When a robot's waist overruns, a hanging member on its turret must catch a fixed lug on the base, yet first swing aside so that the waist can pass half a turn each way. It hangs on a 20 mm pin (the datum) in a pocket 31 mm deep, whose walls stop it at 32° to either side and end 35 mm below the pin; the lug's top is 85 mm below the pin, and its foot, which must be cleared, 118 mm below. The drive can push with 4,900 N m at a radius of 242 mm without damage, while a full-speed overrun brings 2.1 kJ, after which the part may be scrap. It works in coolant mist, and 400 are needed a year.

Two loads decide the section: it must stay straight under the drive and fold in a crash. I mill it from S355 flat bar, which is ductile and has a guaranteed least yield point, and blacken it.

The bar is 40 mm wide and 30 thick. Leaning at 32°, it is held at the pocket's edge and struck 34 mm further along. The drive's 20 kN gives 24 kN square to the bar, and 24,000 x 34 / 8,000 = 102 N/mm², well below yield. It folds when the full section yields, which S355 over 16 mm thick does at 345 N/mm² or more: 345 x 12,000 = 4,140 N m, or at least 122 kN at 34 mm. Then 2.1 kJ takes at most 17 mm of travel. A bar that yields later loads lug and pin harder; this needs a crash test.

It reaches 115 mm below the pin. Its corners swing at about 116 mm and clear the foot by under 2 mm, which gives the longest hold on the lug. The top is rounded about the pin, and the 20.5 mm hole lets it fall back freely.

CAD program (CadQuery, mm):

```python
"""Swing stop."""

import cadquery as cq

SWING_PLAY = 0.5
SWING_BAR = (40, 115, 30)  # wide, long below its pin, thick
SWING_PIN = (20, 80)

width, length, thick = SWING_BAR
half = width / 2

bar = (
    cq.Workplane("XY", origin=(0, -length, 0))
    .box(width, length + half, thick, centered=(True, False, False))
    .edges("|Z and <Y")
    .fillet(3)
    .edges("|Z and >Y")
    .fillet(half - 0.5)
    .faces(">Z")
    .workplane(origin=(0, 0, 0))
    .hole(SWING_PIN[0] + SWING_PLAY)
)

result = bar
```
